- Holds a small gearmotor beside the gear that it drives, in two places in a camera head: one pair is 12 to 42 teeth, the other 18 to 36, all module 0.5.
- Datum: the driven gear's axis.
- Two M2 screws at y = ±14 mm fix the plate.
- The tighter of the two rooms is round, 21.5 mm in radius, cut off flat at x = 10.5 mm with 3.2 mm corners.
- An 8 mm boss or grommet with wires passes through on the axis.
- Motor: 4 mm boss 1 mm high, 3 mm shaft, two M1.6 threads 3.5 mm deep at ±5 mm beside the shaft.
- A pinion 10 mm across runs 2 mm from the motor's face.
- The motor's clutch slips at 0.08 N m. Dry inside.
- 240 a year, two per camera.

Both gear pairs have 54 teeth together, so both motors sit 54 x 0.5 / 2 = 13.5 mm from the axis. One plate can therefore serve both places, and I size it for the tighter room: a 21.2 mm radius with a flat at 10.2 mm, 0.3 mm clear all round.

The load is tiny. Even the smaller pinion pushes with only 0.08 / 0.003 = 27 N, so 1.5 mm of aluminium 5052 is ample. It is laser cut, then drilled and countersunk.

The thickness comes from the pinion. It runs 2 mm from the motor's face, which leaves 0.5 mm above the plate, and it passes over the motor's screws. Their heads must be flush, so both holes are countersunk, and 1.5 mm still leaves metal under the heads. The fixing holes are 2.4 mm for M2, and an 8.1 mm hole in the middle passes the boss or grommet.

CAD program (FreeCAD, mm):

```python
"""Head motor plate."""

from math import sqrt

import FreeCAD as App
import Part
from FreeCAD import Vector

HEAD_M, HEAD_PINION, HEAD_GEAR = 0.5, 18, 36
HEAD_MOTOR_R, HEAD_POSTS = HEAD_M * (HEAD_PINION + HEAD_GEAR) / 2, (-14, 14)
CLEAR = {1.6: 1.8, 2: 2.4, 2.5: 2.9, 3: 3.4, 4: 4.5, 5: 5.5, 6: 6.6}


def sunk(size, depth, pos):
    """A clearance hole with a 90 degree countersink, here for a DIN 965 head."""
    head_r, hole_r = 1.12 * size, CLEAR[size] / 2
    sink = head_r - hole_r
    head = Part.makeCone(hole_r, head_r, sink, pos - Vector(0, 0, sink))
    hole = Part.makeCylinder(hole_r, depth - sink, pos - Vector(0, 0, depth))
    return head.fuse(hole)


def drum_room(r, front, fillet=3.2):
    """A round face with a flat front and rounded corners."""
    x = front - fillet
    y = sqrt((r - fillet) ** 2 - x**2)
    center = Vector(x, y, 0)
    start = Vector(front, y, 0)
    end = center * (r / (r - fillet))
    middle = center + ((start - center) + (end - center)).normalize() * fillet

    def mirrored(p):
        return Vector(p.x, -p.y, p.z)

    edges = [
        Part.LineSegment(mirrored(start), start).toShape(),
        Part.Arc(start, middle, end).toShape(),
        Part.Arc(end, Vector(-r, 0, 0), mirrored(end)).toShape(),
        Part.Arc(mirrored(end), mirrored(middle), mirrored(start)).toShape(),
    ]
    return Part.Face(Part.Wire(edges))


HEAD_MOTOR_SCREWS = [(-HEAD_MOTOR_R, y) for y in (-5, 5)]

plate = drum_room(21.2, 10.2).extrude(Vector(0, 0, 1.5))
plate = plate.cut(Part.makeCylinder(8.1 / 2, 1.5))
for y in HEAD_POSTS:
    plate = plate.cut(Part.makeCylinder(CLEAR[2] / 2, 1.5, Vector(0, y, 0)))
plate = plate.cut(Part.makeCylinder(4.1 / 2, 1.5, Vector(-HEAD_MOTOR_R, 0, 0)))
for x, y in HEAD_MOTOR_SCREWS:
    plate = plate.cut(sunk(1.6, 1.5, Vector(x, y, 1.5)))

result = plate.removeSplitter()
Part.show(result)
```
